A gripper has two of these, facing each other across its centre. Datum: gripper centre, level with the guide rail's top, jaw closed, X outward.
- Motion: 3 mm outward. The opposite jaw's half begins at X 0; the rail ends at X 19.
- Fingertips bolt to a finger 5 mm thick, 8 mm wide, inner face at X 7.5, with M3 through holes along X at Z 6.3 and 13.3.
- Rail: channel 10 mm wide, floor at Z -3.9; two rows of 2.5 mm balls at Y ±4.5, Z -1.7, rolling half as far as the jaw.
- Ball rows are closed at each end by a 0.8 mm plate with M1.6 x 3 screws at Y ±2, Z 0.2.
- Drive pin: 3 m6, at X 10.5, up to Z -1.3.
- Fixed 1.6 mm retaining screw at X 6.5, up to Z -2.7; it must never stop the stroke.
- Load: 40 N along X at Z 16.3, rarely 133 N.
- 1,200 a year.

Finger and foot are one piece of 420 stainless, milled from bar. Only the raceways are induction hardened to 55 HRC and ground, so the threads stay soft.

The foot runs from X 0.9 to 15. With its plates it leaves 0.1 mm to the centre when closed and stays inside the rail's end when open. Its 14.1 mm holds five balls per row, 12.5 mm in all, with room for the 1.5 mm they roll back. The grooves are pointed arches of 1.35 mm radius, touching each ball at 45 degrees, so they take tilt both ways.

At 40 N the finger sees about 20 MPa, both at its root, where 0.2 mm reliefs leave 4.6 mm, and across the lower M3 hole. At 133 N that is still under 70 MPa.

The pin's seat is ground to 3.02 mm for a close slip fit. The slot underneath clears the retaining screw by 0.2 mm at both ends of travel.

The model, in CadQuery:

```python
"""Jaw."""

import math
import cadquery as cq

LEAD_IN = 0.3
FINGER_H = 17.3
STROKE = 3  # of each jaw
PLATE_THREAD = (1.6, 2.8, 1.25, 3.5, 1.9)  # d, depth, drill, drill_depth, mouth
PIN_SEAT = (3.02, 2.6, 2.8, 3.1, 3.6)  # ground to a slip fit on the drive pin
PIN_X = 10.5
BALL_D, BALL_Y, BALL_DROP = 2.5, 4.5, 1.7  # drop: below the rail's top
RACE_R = 1.35
RACE_OFFSET = (RACE_R - BALL_D / 2) / math.sqrt(2)  # of a flank's centre from the ball's, across and upright
RACE_ROOT_W, RACE_ROOT_REACH = 1, 1.35  # run-out for the wheel and store of grease; reach: from the ball's centre
RACE_MOUTH = BALL_D + 2 * LEAD_IN
STOP_X = 6.5
STOP_SLOT_W, STOP_SLOT_DEPTH = 2, 1.3  # 0.2 clear of the screw at both ends of the stroke, so that the drive never bears on it
FINGER_X, FINGER_T, JAW_W, FINGER_EDGE = 7.5, 5, 8, 0.3
FOOT_IN, FOOT_OUT, FOOT_TOP, FOOT_DROP = 0.9, 15, 2, 3.7
FOOT_EDGE = 0.3
FOOT_L, FOOT_H, FINGER_MID = FOOT_OUT - FOOT_IN, FOOT_TOP + FOOT_DROP, FINGER_X + FINGER_T / 2
ROOT_RELIEF_H, ROOT_RELIEF_DEPTH = 0.6, 0.2
FINGER_THREAD_D, FINGER_THREAD_MOUTH = 3, 3.7  # through
FINGER_THREAD_Z = [FINGER_H - 4 - k * 7 for k in range(2)]
PLATE_SCREWS = [(-2, 0.2), (2, 0.2)]


def blind_hole(d, depth, drill, drill_depth, mouth, point=140):
    """The room of a drilled and then tapped or reamed hole: mouth at the origin, running to -Z."""
    r, pilot, mouth = d / 2, drill / 2, mouth / 2
    tip = pilot / math.tan(math.radians(point / 2))
    return (
        cq.Workplane("XZ")
        .polyline([(0, 0), (0, -drill_depth - tip), (pilot, -drill_depth), (pilot, -depth),
                   (r, -depth), (r, r - mouth), (mouth, 0)])
        .close()
        .revolve(360, (0, 0, 0), (0, 1, 0))
    )


def raceway():
    """The room of a row of balls, half in the rail and half in the jaw: four arched flanks, which each touch the ball."""
    room = cq.Workplane("YZ").rect(2 * RACE_R, 2 * RACE_R).extrude(FOOT_OUT)
    for y in (-RACE_OFFSET, RACE_OFFSET):
        for z in (-RACE_OFFSET, RACE_OFFSET):
            room = room.intersect(cq.Workplane("YZ").center(y, z).circle(RACE_R).extrude(FOOT_OUT))
    return room.union(cq.Workplane("YZ").rect(2 * RACE_ROOT_REACH, RACE_ROOT_W).extrude(FOOT_OUT))


foot = (
    cq.Workplane("XY", origin=(FOOT_IN + FOOT_L / 2, 0, -FOOT_DROP))
    .box(FOOT_L, JAW_W, FOOT_H, centered=(True, True, False))
    .faces(">Z").edges("|Y").chamfer(FOOT_EDGE)
)
finger = (
    cq.Workplane("XY", origin=(FINGER_MID, 0, 0))
    .rect(FINGER_T, JAW_W)
    .extrude(FINGER_H)
    .edges("|Z").chamfer(FINGER_EDGE)
    .faces(">Z").edges().chamfer(FINGER_EDGE)
)
jaw = foot.union(finger)

root_reliefs = (
    cq.Workplane("XY", origin=(FINGER_MID, 0, FOOT_TOP))
    .rarray(FINGER_T - ROOT_RELIEF_DEPTH, 1, 2, 1)
    .box(ROOT_RELIEF_DEPTH, JAW_W, ROOT_RELIEF_H, centered=(True, True, False))
)
jaw = jaw.cut(root_reliefs)

# raceways
for y in (-BALL_Y, BALL_Y):
    jaw = jaw.cut(raceway().translate((0, y, -BALL_DROP)))
    for x, inward in ((FOOT_IN, 1), (FOOT_OUT, -1)):
        race_mouth = cq.Solid.makeCone(
            RACE_MOUTH / 2, 0, RACE_MOUTH / 2, cq.Vector(x, y, -BALL_DROP), cq.Vector(inward, 0, 0)
        )
        jaw = jaw.cut(cq.Workplane(obj=race_mouth))

# slot for the stop screw
stop_slot = (
    cq.Workplane("XY", origin=(STOP_X - STROKE / 2, 0, -FOOT_DROP))
    .slot2D(STROKE + STOP_SLOT_W, STOP_SLOT_W)
    .extrude(STOP_SLOT_DEPTH)
)
jaw = jaw.cut(stop_slot)

jaw = (
    jaw.copyWorkplane(cq.Workplane("YZ", origin=(FINGER_X + FINGER_T, 0, 0)))
    .pushPoints([(0, z) for z in FINGER_THREAD_Z])
    .cskHole(FINGER_THREAD_D, FINGER_THREAD_MOUTH, 90, FINGER_T / 2)
)
jaw = (
    jaw.copyWorkplane(cq.Workplane("ZY", origin=(FINGER_X, 0, 0)))
    .pushPoints([(z, 0) for z in FINGER_THREAD_Z])
    .cskHole(FINGER_THREAD_D, FINGER_THREAD_MOUTH, 90, FINGER_T / 2)
)

for x, turn in ((FOOT_OUT, 90), (FOOT_IN, -90)):
    for y, z in PLATE_SCREWS:
        jaw = jaw.cut(blind_hole(*PLATE_THREAD).rotate((0, 0, 0), (0, 1, 0), turn).translate((x, y, z)))
jaw = jaw.cut(blind_hole(*PIN_SEAT).rotate((0, 0, 0), (1, 0, 0), 180).translate((PIN_X, 0, -FOOT_DROP)))

result = jaw
```
